We need a one-way valve for the drains of a pool robot, 200,000 a year. Each drain is a row of four slots in a flat floor 3 mm thick. Taking the middle of the row as datum, each slot is 11 mm long in y and 5 mm wide, at 8.5 mm pitch in x.

The valve hangs under the floor. While the pump runs, up to 4 kPa of suction above must shut it; when the robot is lifted out, roughly 100 mm of water above must open it. Three 3 mm holes through the floor are there to hold it, at x -16, 0 and 16, y 13.5. Above the floor a wall comes within 4 mm of the holes' centres; below it there are 8 mm to the pool's bottom. It works in chlorinated water and is fitted by hand, without tools.

Only 1 kPa or so of water opens this valve, so it has to bend easily: a silicone leaf 1.5 mm thick, 48 x 26 mm. It laps the slots by 3 mm at the free edge and by nearly 9 mm at each end. Shut, the suction puts 0.004 x 200 = 0.8 N on the slots' area, and the leaf spans only 5 mm across each.

The three studs are moulded in one with it. A 2.9 mm shank fills the floor's thickness, and a 4.2 mm head above it tapers to a 2 mm tip that finds the hole and squeezes through. With the studs 8 mm behind the slots, the strip between them bends as the hinge. The leaf is pressed from a charge of rubber, and the studs strip out of the cavity without slides.

The model, in OpenSCAD:

```openscad
// Drain flap. Hangs under the tray's floor: suction shuts it, the water's weight opens it.
// The origin is the middle of the leaf's upper face, which lies at y 4.5 from the middle of the row of slots.

$fn = 96;

WALL = 3;
DRAIN_FLAP = [48, 26, 1.5];
DRAIN_STUDS = [[-16, 9], [0, 9], [16, 9]];
CORNER = 4;

module leaf() {
    translate([0, 0, -DRAIN_FLAP[2]])
        linear_extrude(DRAIN_FLAP[2])
            offset(r = CORNER)
                square([DRAIN_FLAP[0] - 2 * CORNER, DRAIN_FLAP[1] - 2 * CORNER], center = true);
}

// The stud's root is sunk halfway into the leaf.
module stud() {
    root = -DRAIN_FLAP[2] / 2;
    rotate_extrude()
        polygon([
            [0, root], [1.45, root], [1.45, WALL], [2.1, WALL],
            [2.1, WALL + 0.5], [1, WALL + 3], [0, WALL + 3]
        ]);
}

union() {
    leaf();
    for (p = DRAIN_STUDS)
        translate(p) stud();
}
```
